Job: the tyre of a small floor robot's drive wheel. It must grip tiles, wood and short carpet, dry or damp, without marking them.

It goes on an ABS hub whose outside grows from 59.4 mm at 0.8 mm from the wheel's inner edge to 60 mm at 18.5 mm. The axle runs 34 mm above a hard floor. The wheel turns in a well with 21.5 mm between the chassis edge and the gear arm; the hub's inner edge lies 2.3 mm from the chassis.

Each wheel carries 18 N and drives with 4.4 N at the rim, in short peaks more than the tyre can grip. Speed is 0.3 m/s, in both directions. We need 200,000 a year, and the tyre must not creep on its hub.

Creep rules out a loose ring, so I mould TPE straight onto the hub. A lip 0.8 mm thick also wraps the hub's inner edge.

The tyre is 68 mm across and 18.5 mm wide, within the 21.5 mm well. It has two rows of 20 blocks, 2.2 mm deep, over roughly 1.6 to 2 mm of solid rubber.

The rows are half a pitch apart. A block covers 8.5° of each 18° pitch at its tip, so the two rows together cover 17° and the wheel rolls on a block nearly all the time. That keeps it quiet on tiles, while the gaps still bite into carpet.

The mould parts between the rows. Each half draws its own row, with 1.5° of draft toward the tyre's edge, so the stagger needs no slides. The blocks are wider at the root, about 6 mm against 5 at the tip, which steadies them in both driving directions.

CAD program (FreeCAD, mm):

```python
"""Tyre."""

import math
import FreeCAD as App
import Part
from FreeCAD import Vector

TYRE_D = 68
TYRE_WIDTH = 18.5
TREAD_BLOCKS = 20
TREAD_DEPTH = 2.2
HUB_D = 60

Z_AXIS = Vector(0, 0, 1)


def polar(radius, angle):
    return radius * math.cos(math.radians(angle)), radius * math.sin(math.radians(angle))


def cogs(count, root_r, root_half, tip_r, tip_half, height, draft):
    """A ring of straight-sided blocks, narrowing upward by the draft; root_half and tip_half are half a block's angle."""
    narrowing = height * math.tan(math.radians(draft))
    root_x, root_y = polar(root_r, root_half)
    tip_x, tip_y = polar(tip_r, tip_half)
    slope = (tip_y - root_y) / (tip_x - root_x)

    # One block on +x, reaching from inside the root to beyond the tip
    x0, x1 = root_r - 1.8, tip_r + 1
    y0, y1 = (root_y + slope * (x - root_x) for x in (x0, x1))
    profile = Part.Face(Part.makePolygon([
        Vector(x0, -y0, 0), Vector(x1, -y1, 0), Vector(x1, y1, 0), Vector(x0, y0, 0), Vector(x0, -y0, 0)]))

    # Two leaning prisms share a block with both flanks drafted
    lean = narrowing * math.hypot(1, slope)
    block = profile.extrude(Vector(0, -lean, height)).common(profile.extrude(Vector(0, lean, height)))

    # The cone's seam is turned away from the block
    tip = Part.makeCone(tip_r, tip_r - narrowing, height)
    tip.rotate(Vector(0, 0, 0), Z_AXIS, 180)
    block = block.common(tip)

    root = Part.makeCone(root_r, root_r - narrowing, height)
    blocks = [block.rotated(Vector(0, 0, 0), Z_AXIS, k * 360 / count) for k in range(count)]
    return root.multiFuse(blocks).removeSplitter()


HUB_FACE = 0.8  # how far the hub's face lies inside the tyre's edge


def hub_skin():
    points = [(0, 0.4), (8, 0.4), (HUB_D / 2 - 0.3, HUB_FACE), (HUB_D / 2, TYRE_WIDTH), (0, TYRE_WIDTH), (0, 0.4)]
    profile = Part.Face(Part.makePolygon([Vector(r, 0, z) for r, z in points]))
    return profile.revolve(Vector(0, 0, 0), Z_AXIS, 360)


def make_tyre():
    """Two rows of blocks, half a pitch apart."""
    middle, root = TYRE_WIDTH / 2, TYRE_D / 2 - TREAD_DEPTH
    half = 0.27 * 360 / TREAD_BLOCKS
    row = cogs(TREAD_BLOCKS, root, half + 0.6, TYRE_D / 2, half - 0.6, middle, 1.5)

    lower = row.rotated(Vector(0, 0, 0), Vector(1, 0, 0), 180)
    lower.translate(Vector(0, 0, middle))
    upper = row.rotated(Vector(0, 0, 0), Z_AXIS, 180 / TREAD_BLOCKS)
    upper.translate(Vector(0, 0, middle))

    tyre = lower.fuse(upper).removeSplitter()
    tyre = tyre.cut(hub_skin())
    tyre = tyre.cut(Part.makeCylinder((HUB_D - 2) / 2, 3, Vector(0, 0, -1)))
    return tyre.removeSplitter()


result = make_tyre()
Part.show(result)
```
